A tiny gear motor tilts a camera housing, and something has to carry its torque across. Distances are from the motor's axis unless noted, in mm.

The steel shaft is 2 thick. Its last 2.8 has a flat, 0.5 from the axis, which ends at a shoulder; the motor's body begins 0.4 behind that. The housing offers a slot 1.36 wide, with its faces parallel to the flat. The slot begins 4.4 from the axis and ends at 6.8, in a rib 2 wide that stands at the middle of the flat's length.

The torque is 20 N mm at most, both ways. Any play shows as a shaking picture, so there must be none at either end. It is fitted by hand, with no room for a screw. 60,000 a year.

No play and no screw means a press fit at both ends, in a plastic with some spring. Acetal has that, and moulds accurately at this size.

The bore copies the shaft's D shape 0.03 tight across the diameter, give or take 0.02, and the lever is pushed on as far as the shoulder. At 20 N mm the flat's edge presses with about 29 MPa over the 2.8 length, well below what acetal yields at. The ring round the bore is 4.6 across, which leaves a wall of 1.3.

The fit itself asks more of the ring than the torque does, and sets how tight the bore may be. Taken as a round thick ring, with a modulus of 2800 MPa and a Poisson's ratio of 0.35, 0.06 on 2 would give a pull round the bore of 2800 x 0.03 x 1.47 / (1.47 + 0.35) = 68 MPa, and acetal yields at some 65. The 0.03 halves the pull to 34 MPa, keeps it under 57 at the tightest, and still leaves no play at the loosest.

One blade, 1.4 thick, reaches out to 6.6. It is 0.04 thicker than the slot and stops 0.2 short of its end. The slot pushes at about 5.2 from the axis with 20 / 5.2 = 3.8 N, which bends the blade beside the ring to some 12 MPa. The last 0.6 thins to 1.0, to find the slot when the housing is closed over it.

The section is the same all along the shaft, so a simple two-part mould makes it.

CAD program (OpenSCAD, mm):

```openscad
// Tilt lever. Pressed on the flatted shaft up to its shoulder, 0.03 tight, give or take 0.02; its blade turns the camera.
// The motor's axis is the x axis; the shaft ends at x = -6.2, and its shoulder is at x = -3.4.

$fn = 96;

LEVER_X = [-6.2, -3.4];
LEVER_D = 4.6;
LEVER_L = 6.6;
LEVER_T = 1.4;
TILT_SHAFT = [2, 0.5];  // the shaft's diameter, and its flat from the axis

d = TILT_SHAFT[0];
flat = TILT_SHAFT[1];

// plans are (y, z) and heights run along x
module sideways(x) {
    translate([x, 0, 0]) rotate([90, 0, 90]) children();
}

module blade() {
    polygon([
        [0, -LEVER_T / 2],
        [LEVER_L - 0.6, -LEVER_T / 2],
        [LEVER_L, -LEVER_T / 2 + 0.2],
        [LEVER_L, LEVER_T / 2 - 0.2],
        [LEVER_L - 0.6, LEVER_T / 2],
        [0, LEVER_T / 2]
    ]);
}

module shaft_hole() {
    difference() {
        circle(d / 2 - 0.015);
        translate([-d / 2, flat - 0.015]) square(d);
    }
}

module lever() {
    sideways(LEVER_X[0])
        linear_extrude(LEVER_X[1] - LEVER_X[0])
            difference() {
                union() {
                    circle(LEVER_D / 2);
                    blade();
                }
                shaft_hole();
            }
}

lever();
```
